This cover closes the middle of a mobile robot over its two sprung drive wheels, under a carriage that comes down close above.

- Datum: floor, midway between the wheels; x across, y rearward, z up.
- It rests on two plates at x = ±66 with tops at z = 147, which can take screws at y = -38 and 70.
- Wheels: 180 diameter, axle at y = 0, z = 90, from x = ±395 outward; they rise 10. Between them the gear motors rise to z = 144 as far out as x = ±362; beyond that their flanges and the swing arms rise to 150.
- The nose cover ends at y = -110 with its top at z = 104, a bulkhead stands at y = 122, and side covers start at x = ±404.
- Two polyurethane buffers, 30 in diameter, stand at x = ±275, y = 130, from z = 135 to 160.
- Within x = ±311, stay below z = 153. Farther out, a cross-member comes down behind y = 88 to z = 156, and its screw heads to 151.6.
- It must keep dust and dropped labels off the drives.
- 500 a year, indoors.

Two heights conflict: the carriage wants the middle below 153, while a raised wheel reaches 190. So the cover is a low hump with a round guard at each end.

The hump's 3 mm wall lies on the plates at 147 and tops out at 150, which clears the gear motors by 3. Each guard has an outer radius of 105 about z = 93. Its inside reaches 195, 5 over a raised wheel, and its curve falls away ahead of the cross-member.

At 500 a year a piece 804 wide suits vacuum forming in ABS; an injection tool of that size would be hard to pay back. The form must leave its tool, so the front wall leans 6 over its height, the guards' inner faces are slightly conical, and the top edges are rounded by 14 and 10. The sides and the back are trimmed open. A straight back edge at y = 118 would run 3 into the two buffers, whose fronts stand at y = 115. So the trim has a notch of radius 19 about each buffer's centre, which leaves 4 for the buffer to bulge. Four 4.5 holes take M4 button-head screws into the plates; these heads are 2.2 high and end at 152.2, where cap heads would reach 154.

The part in FreeCAD (millimetres):

```python
"""Axle cover."""

import math
import FreeCAD as App
import Part
from FreeCAD import Vector

SPINE_X = 66
MAST_OUT = 402
WALL = 3  # of the formed covers
NOSE_TOP = 104
NOSE_END = -110
HUMP_TOP, HUMP_END, HUMP_SCREWS, GUARD_X, GUARD_R, GUARD_Z = 150, 118, (-38, 70), 350, 105, 93
BUFFER_X, BUFFER_Y, BUFFER_NOTCH_D = 275, 130, 38  # leaves 4 round each buffer of 30
X = Vector(1, 0, 0)
SIDES = (-1, 1)
CLEAR = {3: 3.4, 4: 4.5, 5: 5.5, 6: 6.6, 8: 9, 10: 11, 12: 13.5}


def block(xs, ys, zs):
    return Part.makeBox(xs[1] - xs[0], ys[1] - ys[0], zs[1] - zs[0], Vector(xs[0], ys[0], zs[0]))


def figure(a, at, c, d, r):
    """A four-cornered face with its second corner rounded."""
    u, v = (a - at).normalize(), (c - at).normalize()
    half = u.getAngle(v) / 2
    start = at + u * (r / math.tan(half))
    via = at + (u + v).normalize() * (r / math.sin(half) - r)
    end = at + v * (r / math.tan(half))
    return Part.Face(Part.Wire([
        Part.LineSegment(a, start).toShape(),
        Part.Arc(start, via, end).toShape(),
        Part.LineSegment(end, c).toShape(),
        Part.LineSegment(c, d).toShape(),
        Part.LineSegment(d, a).toShape(),
    ]))


def axle_form(inset=0):
    reach, front, r = MAST_OUT + 30, NOSE_END + 2 + inset, GUARD_R - inset
    hump = figure(
        Vector(-reach, front, NOSE_TOP),
        Vector(-reach, front + 6, HUMP_TOP - inset),
        Vector(-reach, HUMP_END + 30, HUMP_TOP - inset),
        Vector(-reach, HUMP_END + 36, NOSE_TOP),
        14 - inset,
    ).extrude(X * (2 * reach))
    wall = GUARD_X + inset
    guards = []
    for s in SIDES:
        profile = figure(
            Vector(s * (wall - 6), 0, GUARD_Z),
            Vector(s * wall, 0, GUARD_Z - r),
            Vector(s * reach, 0, GUARD_Z - r),
            Vector(s * reach, 0, GUARD_Z),
            10 - inset,
        )
        guards.append(profile.revolve(Vector(0, 0, GUARD_Z), X, 360))
    form = hump.multiFuse(guards)
    return form.cut(block((-reach - 1, reach + 1), (-200, 200), (-50, NOSE_TOP))).removeSplitter()


cover = axle_form().cut(axle_form(WALL))
cover = cover.common(block((-MAST_OUT, MAST_OUT), (-200, HUMP_END), (0, 300)))

bore_z = HUMP_TOP - WALL / 2 - 4
bores = [Part.makeCylinder(CLEAR[4] / 2, 8, Vector(x, y, bore_z)) for x in (-SPINE_X, SPINE_X) for y in HUMP_SCREWS]
bores += [Part.makeCylinder(BUFFER_NOTCH_D / 2, 8, Vector(x, BUFFER_Y, bore_z)) for x in (-BUFFER_X, BUFFER_X)]  # notches in the back edge

result = cover.cut(bores).removeSplitter()
Part.show(result)
```
